Two metal air chambers are bolted to opposite faces of a plastic block in an air-driven pump. This part joins them through the block, so that the plastic is not crushed.

- The block is 74 mm thick. Its through holes are hexagonal, 14.2 mm across flats at the middle and slightly wider at the faces.
- A 2 mm rubber gasket lies on each face and should end at 1.6 mm.
- An M10 bolt enters from each side and reaches 18 mm in; it is tightened to 22 Nm.
- The chambers hold up to 8.6 bar in turn. No air may pass from one to the other along the bolts.
- In a fault the chambers are pressed together with 31 kN, shared by six of these.
- Moist air; 18,000 a year.

The length follows from the gaskets: 74 + 2 x 1.6 = 77.2 mm. The chambers then stop on steel, and each gasket is squeezed by 20% however hard the bolts are pulled.

Hexagon bar, 14 mm across flats, fits the holes and cannot turn under the bolts' torque. I saw it from free-cutting steel, then face, drill and tap each end and zinc plate it.

In the fault each sleeve carries 30.6/6 = 5.1 kN. Its weakest section, round the M10 thread, has about 91 mm², so this adds 56 MPa. The bolt's preload, about 11 kN at 22 Nm, already puts 120 MPa there; the sum of 176 MPa is below the steel's yield.

Each hole is drilled 26 mm deep and threaded for 21, which leaves the bolt 3 mm to spare. Some 22 mm of solid steel remains between the holes. A through thread would have let air leak past the bolts from the full chamber to the vented one.

The part in FreeCAD (millimetres):

```python
"""Tie sleeve."""

import math

import FreeCAD as App
import Part
from FreeCAD import Vector

GASKET_GAP = 1.6
BLOCK_X = 37
TIE_FLATS = 14
TIE_THREAD = (10, 1.5, 21)
TIE_DRILL = (8.5, 26)
CHAMBER_X = BLOCK_X + GASKET_GAP

(d, _, length), (drill, depth) = TIE_THREAD, TIE_DRILL

# M10
bore = Part.makeCylinder(d / 2, length, Vector(0, 0, -CHAMBER_X)).multiFuse([
    Part.makeCylinder(drill / 2, depth, Vector(0, 0, -CHAMBER_X)),
    Part.makeCone(
        drill / 2, 0, drill / 2 * math.tan(math.radians(20)),
        Vector(0, 0, depth - CHAMBER_X),
    ),
])

radius = TIE_FLATS / math.cos(math.radians(30)) / 2
corners = [
    Vector(
        radius * math.cos(math.radians(60 * i)),
        radius * math.sin(math.radians(60 * i)),
        -CHAMBER_X,
    )
    for i in range(6)
]
hexagon = Part.Face(Part.makePolygon(corners + corners[:1]))

tie = (
    hexagon.extrude(Vector(0, 0, 2 * CHAMBER_X))
    .cut(bore)
    .cut(bore.mirror(Vector(0, 0, 0), Vector(0, 0, 1)))
    .removeSplitter()
)

result = tie
Part.show(result)
```
